The hollow piston of an air-displacement pipette must be closed at its lower end. The same end carries a slit plastic ring that keeps the piston off the cylinder's wall.

- Piston: steel tube, 4.6 mm outside, 3.8 mm bore, end cut square. Take that end as z = 0.
- Guide ring: 3.75 mm bore, 4.75 mm outside, 1.5 mm long. It sits directly against the piston's end and must be held there, free to spring a little.
- Cylinder: 4.79 mm bore. With the piston fully down, the next part is at z -3.5.
- Air must pass freely between this piece and the cylinder.
- Pressure up to 0.3 bar either way; no leak into the piston.
- Inside the tube there is ample length.
- Yearly number: 300.

All of it is round, so it is turned in one piece from 303, which cuts well and resists damp air, and then passivated.

A 3.75 mm spigot goes 4 mm into the piston and is bonded there; the play of 0.05 mm is for the adhesive. The force is small, 0.03 MPa x 11 mm² = 0.3 N on the tube's bore, so the length is for a tight seal and a straight seat. The spigot's end tapers to 3.2 mm to find the bore.

The same diameter runs on for 1.6 mm outside the tube and carries the guide ring. Below it a head 4.5 mm across and 0.9 mm thick traps the ring against the piston's end. The head is smaller than the ring, so only plastic touches the cylinder, and air has about 0.15 mm all round. The head ends at z -2.5, which leaves 1 mm to the part below.

The ring is 1.5 mm long and its seat 1.6 mm, which gives it 0.1 mm of end play: a seat of 1.5 mm would pinch it, where it must be free to spring. The plug has no stop of its own against the piston, so it is bonded with a slotted 1.6 mm acetal gauge in the ring's place, between the piston's end and the head. Once the adhesive has set, the gauge is pulled out and the slit ring is sprung on over the head, so that no adhesive reaches it.

The part in build123d (millimetres):

```python
"""Piston plug."""

from build123d import *

BOND = 0.05  # play of a bonded seat


def outline(corners, plane=Plane.XY):
    """A sketch through corners (u, v) or (u, v, radius)."""
    with BuildSketch(plane) as sketch:
        Polygon(*[c[:2] for c in corners], align=None)
        for u, v, radius in (c for c in corners if len(c) == 3):
            fillet(sketch.vertices().sort_by_distance((u, v, 0))[0], radius)
    return sketch.sketch


def turn(profile, mode=Mode.ADD):
    """Revolves a profile of (diameter, z) or (diameter, z, radius) about Z."""
    revolve(outline([(c[0] / 2, *c[1:]) for c in profile], Plane.XZ), Axis.Z, mode=mode)


PISTON_BORE = 3.8
RING_BORE = PISTON_BORE - BOND
RING_L = 1.5
RING_PLAY = 0.1  # end play of the ring, set by a gauge when the plug is bonded
RING_SEAT = RING_L + RING_PLAY
PLUG_PROFILE = [(0, -2.5), (4, -2.5), (4.5, -2.1), (4.5, -RING_SEAT), (RING_BORE, -RING_SEAT), (RING_BORE, 3.7), (PISTON_BORE - 0.6, 4), (0, 4)]

with BuildPart() as plug:
    turn(PLUG_PROFILE)

result = plug.part
```
